Your part is the cylindrical wall of a resin tank. The cylinder alone should hold at least 18 litres, so that a shift's resin fits with air above it.

Three welded neighbours fix its diameter. At the top is a flange 10 mm thick; 95 mm below the rim is a collar 6 mm thick, from which the tank hangs. Both have 270.4 mm holes that slip over the wall. At the lower end a dished bottom of 270 mm outside diameter and 2 mm thickness is butted on. In some tanks a 170 mm wide paddle turns inside.

The air above the resin is at 0.3 bar, and a safety valve opens at 0.5 bar. Full, the tank holds some 25 kg. Resin, hardener and solvent must neither attack the wall nor cling in crevices. We need 240 a year.

The flange and collar call for 270 mm outside. With a 2 mm wall the inside is 266 mm, and each 100 mm of height holds 5.56 litres. I make the shell 370 mm long, for 20.6 litres.

Pressure hardly matters: at 0.5 bar the hoop stress is 0.05 × 134/2 = 3.4 MPa. The 2 mm wall is there for handling and welding. It resists dents, takes TIG welds to much thicker rings without burning through, and meets the 2 mm bottom edge to edge, so no step holds old resin.

304 stands both components and the solvent. A blank is cut by laser, rolled, and closed with one seam. Deep drawing would avoid the seam but needs a large tool for only 240 a year. The wall has no holes, because every port can go in the lid or the bottom. After welding it is polished, so that resin wipes off.

The part in CadQuery (millimetres):

```python
"""Tank shell."""

import cadquery as cq

TANK_D = 270
TANK_H = 370
TANK_WALL = 2

shell = (
    cq.Workplane("XY")
    .circle(TANK_D / 2)
    .circle(TANK_D / 2 - TANK_WALL)
    .extrude(-TANK_H)
)

result = shell
```
